We need the guard round two propellers on an 83 g wall-climbing toy that may fall 2.5 m. Datum: rover centre on the floor; x across, y to the tail, z up, in mm.

- Propellers: 73 across, axes y ±31.5, blades near z 44 and 50, blowing up.
- Wheels start at x ±43.3. Tyres reach y ±73.5 and must hit walls first.
- Side rails: top z 29.6; humps of radius 10.3 at (y 25, z 26.7) and 8.2 at (14.9, 23.5).
- Rail ears: inner faces x ±40.3, 1.4 mm screws at y ±50, z 33.5.
- Grille: ring of radius 32.5–34 round both axes, on z 59.3. Twelve hooks, 4.4 wide, at radius 35.2: 0°, ±36°, ±90° from each end, and mid-side; they catch at z 56.9.
- Nose strip: 1.3 mm pegs at x 0, ±26, z 41.6; 1 mm slits, x ±11.5 at z 43.5, and ±15.3–30 at z 43.6–44.1.

100,000 a year.

The guard must be light, let air out at the top and bend rather than crack. I mould it in polypropylene with a 0.7 mm wall.

In plan it is an oval of 40 mm radius round both propeller axes, which leaves 2.8 mm beyond the blade tips and stays behind the tyres. The band leans 1.2° so that it leaves the core. Above z 53 it turns in at 45° to the rim.

The rim covers the outer few millimetres of each disc, so 32 windows pierce the shoulder and let that air out. Twelve of them also take the grille's hooks.

Rows of slots lighten the band. Each lies along the pull of the slide that forms it. The lower edge rises over the gear humps and at both ends. Four bosses bridge from the round wall out to the rail ears, with 1.1 mm pilots for the screws.

The model, in FreeCAD:

```python
"""Cage."""

import FreeCAD as App
import Part
from FreeCAD import Vector
from math import atan2, cos, degrees, pi, radians, sin, sqrt, tan

DRAFT = 0.6
SMALL_PILOT = 1.1
SMALL_BOSS = 3.0
TYRE_D, WHEELBASE = 47, 50
AXLE_Z = TYRE_D / 2
RING_GEAR = (0.7, 58, -0.2, 1)
WHEEL_PINION = (0.7, 14, 0.2, 1)
OUTPUT_GEAR, CLUSTER_PINION = (0.4, 44, -0.35, 1.1), (0.4, 9, 0.35, 0.9)


def centres(a, b):
    return a[0] * (a[1] + b[1]) / 2


def polar(r, angle, about=(0, 0)):
    return about[0] + r * cos(radians(angle)), about[1] + r * sin(radians(angle))


RAIL_X = 37
RAIL_DEPTH = 4.5
PINION_RISE = sqrt(centres(RING_GEAR, WHEEL_PINION) ** 2 - (WHEELBASE / 2) ** 2)
OUTPUT_AT = (WHEELBASE / 2, PINION_RISE)
CLUSTER_AT = (OUTPUT_AT[0] - sqrt(centres(OUTPUT_GEAR, CLUSTER_PINION) ** 2 - PINION_RISE**2), 0)
GEAR_CASE = [(OUTPUT_AT, 10.3), (CLUSTER_AT, 8.2)]  # centre and outside radius of each hump
EAR_RISE = 10
EAR_T = 1.2
ROTOR_Y = 31.5  # the tyres stand 1.7 mm ahead of the band at nose and tail, and 1 mm ahead of the nose strip, and so meet a wall first
CAGE_R, CAGE_WALL, CREASE_Z, RIM_Z, HEM_Z, ARCH_Z = 40, 0.7, 53, 59.3, 29.7, 36.5
RIM_R, CAGE_DRAFT = 32.5, 1.2
WINDOW_IN, WINDOW_OUT, WINDOW_STEP, SIDE_WINDOWS = 35, 39.1, 18, 6
WINDOWS = [(10.4, 5.6), (4.8, 9.2)]  # width at the foot and at the head, in turn
SLOT_H = 3
TAIL_SLIDE = 52
SLOTS = {  # height: from and to, measured round the band from the nose
    49: [(45.5, 52), (55, 61.5), (64.5, 77), (80, 83), (86, 92), (95, 107), (110, 113), (116, 128), (131, 137), (140, 152), (155, 166), (169, 183)],
    43: [(48, 54), (57.5, 70.5), (73, 76), (79.5, 85.5), (89, 101), (104, 107), (110, 129), (132, 141), (144, 152), (155, 166), (169, 183)],
    37: [(39, 43), (47, 59), (63, 66), (69.5, 76), (79, 91), (94, 97), (100, 106.5), (131.5, 137.5), (140, 143)],
}
SLIT_H, MIDDLE_SLIT, SIDE_SLIT = 1, ((-11.5, 43.5), (11.5, 43.5)), ((15.3, 43.6), (30, 44.1))  # x and height of each end
STRIP_PEGS = (-26, 0, 26)
STRIP_PEG_Z = 41.6
STRIP_PEG_D = 1.3

ALONG_X = App.Rotation(Vector(1, 1, 1), 120)  # turns x to y, y to z and z to x
ALONG_Y = App.Rotation(Vector(1, 0, 0), 90)  # turns y to z and z to -y


def lean(height, angle=DRAFT):
    return height * tan(radians(angle))


def placed(shape, at, rotation):
    return shape.transformed(App.Placement(at, rotation).toMatrix())


def rounded_bar(width, height, r, length):
    """A bar along z from the origin, its four long edges rounded to r."""
    x, y = width / 2 - r, height / 2 - r
    corners = []
    for k, about in enumerate([(x, y), (-x, y), (-x, -y), (x, -y)]):
        corners.append([Vector(*polar(r, 90 * k + a, about)) for a in (0, 45, 90)])
    edges = []
    for before, (start, middle, end) in zip(corners[-1:] + corners[:-1], corners):
        edges.append(Part.LineSegment(before[2], start).toShape())
        edges.append(Part.Arc(start, middle, end).toShape())
    return Part.Face(Part.Wire(edges)).extrude(Vector(0, 0, length))


def slot_bar(width, height, length):
    """A bar along z from the origin with fully round ends."""
    r = height / 2
    x = width / 2 - r
    edges = [
        Part.LineSegment(Vector(-x, -r, 0), Vector(x, -r, 0)).toShape(),
        Part.Arc(Vector(x, -r, 0), Vector(x + r, 0, 0), Vector(x, r, 0)).toShape(),
        Part.LineSegment(Vector(x, r, 0), Vector(-x, r, 0)).toShape(),
        Part.Arc(Vector(-x, r, 0), Vector(-x - r, 0, 0), Vector(-x, -r, 0)).toShape(),
    ]
    return Part.Face(Part.Wire(edges)).extrude(Vector(0, 0, length))


def oval(points):
    """A (radius, height) profile carried round both rotors."""
    parts = []
    for end in (-1, 1):
        corners = [Vector(end * r, end * ROTOR_Y, z) for r, z in points]
        profile = Part.Face(Part.makePolygon(corners + corners[:1]))
        parts.append(profile.revolve(Vector(0, end * ROTOR_Y, 0), Vector(0, 0, 1), 180))
        parts.append(profile.extrude(Vector(0, -end * 2 * ROTOR_Y, 0)))
    return parts[0].multiFuse(parts[1:]).removeSplitter()


def band_r(z):
    return CAGE_R + lean(CREASE_Z - z, CAGE_DRAFT)


def cage_room(z0):
    bend = CAGE_WALL * tan(radians(22.5))
    under_rim = RIM_Z - CAGE_WALL
    return oval([(0, z0), (band_r(z0) - CAGE_WALL, z0), (CAGE_R - CAGE_WALL, CREASE_Z - bend), (CAGE_R + CREASE_Z - RIM_Z - bend, under_rim), (0, under_rim)])


def round_band(run):
    """x and y on the left of the band, so far round from the nose."""
    quarter = CAGE_R * pi / 2
    if run < quarter:
        return polar(CAGE_R, degrees(run / CAGE_R) - 90, (0, -ROTOR_Y))
    if run < quarter + 2 * ROTOR_Y:
        return CAGE_R, run - quarter - ROTOR_Y
    return polar(CAGE_R, degrees((run - quarter - 2 * ROTOR_Y) / CAGE_R), (0, ROTOR_Y))


def window_places():
    """The 32 windows of the shoulder: a position, the angle of the outward direction, and the window's kind."""
    places = []
    for end in (-1, 1):
        for k in range(-5, 6):
            places.append((Vector(0, end * ROTOR_Y, 0), end * 90 + k * WINDOW_STEP, k % 2))
        for k in range(1, SIDE_WINDOWS):
            places.append((Vector(0, ROTOR_Y * (2 * k / SIDE_WINDOWS - 1), 0), 90 - end * 90, (k + 1) % 2))
    return places


def window(kind):
    foot, head = WINDOWS[kind]
    out = sqrt(WINDOW_OUT**2 - (foot / 2 - 1.5) ** 2)
    corners = [(WINDOW_IN, -head / 2), (out, -foot / 2), (out, foot / 2), (WINDOW_IN, head / 2), (WINDOW_IN, -head / 2)]
    shape = Part.Face(Part.makePolygon([Vector(x, y, CREASE_Z - 2) for x, y in corners]))
    punch = shape.extrude(Vector(0, 0, 10))
    return punch.makeFillet(0.9, [e for e in punch.Edges if e.BoundBox.ZLength > 9])


def nose_slits():
    """Three slits through the strip and the band behind it."""
    slits = []
    for ((x0, z0), (x1, z1)), sides in ((MIDDLE_SLIT, (1,)), (SIDE_SLIT, (-1, 1))):
        bar = rounded_bar(x1 - x0, SLIT_H, 0.3, CAGE_R + 5)
        angle = degrees(atan2(z1 - z0, x1 - x0))
        for side in sides:
            at = Vector(side * (x0 + x1) / 2, -ROTOR_Y, (z0 + z1) / 2)
            slits.append(placed(bar, at, ALONG_Y * App.Rotation(Vector(0, 0, 1), side * angle)))
    return slits


tail_x = CAGE_R * sin(radians(TAIL_SLIDE))
cage = oval([(RIM_R, HEM_Z), (band_r(HEM_Z), HEM_Z), (CAGE_R, CREASE_Z), (CAGE_R + CREASE_Z - RIM_Z, RIM_Z), (RIM_R, RIM_Z)])
bosses, pilots = [], []
boss_length = RAIL_DEPTH - EAR_T + 3
for side in (-1, 1):
    for y in (-WHEELBASE, WHEELBASE):
        at = Vector(side * (RAIL_X - 3), y, AXLE_Z + EAR_RISE)
        outward = Vector(side, 0, 0)
        bosses.append(Part.makeCone(SMALL_BOSS / 2 + lean(boss_length), SMALL_BOSS / 2, boss_length, at, outward))
        pilots.append(Part.makeCylinder(SMALL_PILOT / 2, RAIL_DEPTH + 3, at, outward))
cage = cage.multiFuse(bosses).removeSplitter()
cage = cage.cut(pilots)
cage = cage.cut(cage_room(HEM_Z - 1))

# the hem rises at nose and tail, and over the gear cases
hem = []
for end in (-1, 1):
    arc = Part.Arc(Vector(-50, end * 65, ARCH_Z), Vector(-50, end * 58.5, 34.4), Vector(-50, end * 53, HEM_Z)).toShape()
    corners = [(53, HEM_Z), (53, 20), (80, 20), (80, ARCH_Z), (65, ARCH_Z)]
    lines = Part.makePolygon([Vector(-50, end * y, z) for y, z in corners])
    hem.append(Part.Face(Part.Wire([arc] + lines.Edges)).extrude(Vector(100, 0, 0)))
for (y, rise), r in GEAR_CASE:
    hem.append(Part.makeCylinder(r + 0.3, 100, Vector(-50, y, AXLE_Z + rise), Vector(1, 0, 0)))
cage = cage.cut(hem)

punches = [window(kind) for kind in (0, 1)]
cage = cage.cut([placed(punches[kind], at, App.Rotation(Vector(0, 0, 1), angle)) for at, angle, kind in window_places()])

# slots lie along the slide that forms them
slots = [(z, round_band(a), round_band(b)) for z, row in SLOTS.items() for a, b in row]
side_slots, tail_slots = [], []
for z, a, b in slots:
    if a[1] < 0 or a[0] > tail_x:
        width = b[1] - a[1]
        bar = rounded_bar(width, SLOT_H, min(SLOT_H, width) / 2 - 0.05, 100)
        side_slots.append(placed(bar, Vector(-50, (a[1] + b[1]) / 2, z), ALONG_X))
    else:
        bar = slot_bar(a[0] - b[0], SLOT_H, 80)
        for side in (-1, 1):
            tail_slots.append(placed(bar, Vector(side * (a[0] + b[0]) / 2, 80, z), ALONG_Y))
cage = cage.cut(side_slots)
cage = cage.cut(tail_slots)
cage = cage.cut([Part.makeCylinder(STRIP_PEG_D / 2 + 0.06, 80, Vector(x, 0, STRIP_PEG_Z), Vector(0, -1, 0)) for x in STRIP_PEGS])
cage = cage.cut(nose_slits())

result = cage
Part.show(result)
```
